- Keeps the two hub plates of a drone apart, at the four ears of its winch and at four places near the rim.
- The plates are 2.5 mm glass laminate with 3.4 mm holes. Their facing surfaces are 32 mm apart; the lower one is the datum.
- From below, an M3 × 8 screw passes the plate. From above comes either an M3 × 8 through the plate, or an M3 × 12 through the plate and a 4 mm ear.
- A jammed load pulls the winch down with about 60 N, shared by four of the posts.
- Boards and leads crowd the space between the plates, so slim is good.
- Indoors of the hub, dry. 320 a year; one part must serve all eight places.

Every screw reaches 5.5 mm into the post, whichever place it is in: 8 − 2.5, or 12 − 6.5. So one spacer with the same thread at both ends serves all eight.

It is turned from 6.35 mm bar in 6061-T6, faced to 32 mm and chamfered 0.3 mm. That is slim, yet leaves 1.7 mm of metal round an M3 thread. The load is small: a quarter of 60 N on the 17 mm² that bear on the plate is under 1 MPa.

The threads are blind, tapped 7 mm deep in holes drilled 9 mm. That gives the screws 1.5 mm to spare. A through thread would be more than ten diameters long, slow to tap and easy to break a tap in, and its middle would never hold a screw. The solid middle costs a little weight.

The part in FreeCAD (millimetres):

```python
"""Winch post. z = 0 is at half its length, 16 mm above the lower plate's facing surface."""

import FreeCAD as App
import Part
from FreeCAD import Vector

hub_gap = 32
floor_z, ceiling_z = -hub_gap / 2, hub_gap / 2
post_thread = (7, 9)
spacer_d = 6.35


def tapped(d, pitch, depth, drilled):
    """A blind tapped hole, from z = 0 downward."""
    core = (d - pitch) / 2
    thread = Part.makeCylinder(d / 2, depth, Vector(0, 0, -depth))
    drill = Part.makeCylinder(core, drilled - depth, Vector(0, 0, -drilled))
    tip = Part.makeCone(0, core, 0.6 * core, Vector(0, 0, -drilled - 0.6 * core))
    return thread.multiFuse([drill, tip]).removeSplitter()


post = Part.makeCylinder(spacer_d / 2, hub_gap, Vector(0, 0, floor_z))
post = post.makeChamfer(0.3, [e for e in post.Edges if isinstance(e.Curve, Part.Circle)])

hole = tapped(3, 0.5, *post_thread)
upper_hole = hole.translated(Vector(0, 0, ceiling_z))
lower_hole = hole.rotated(Vector(0, 0, 0), Vector(1, 0, 0), 180).translated(Vector(0, 0, floor_z))
post = post.cut(upper_hole).cut(lower_hole)

result = post
Part.show(result)
```
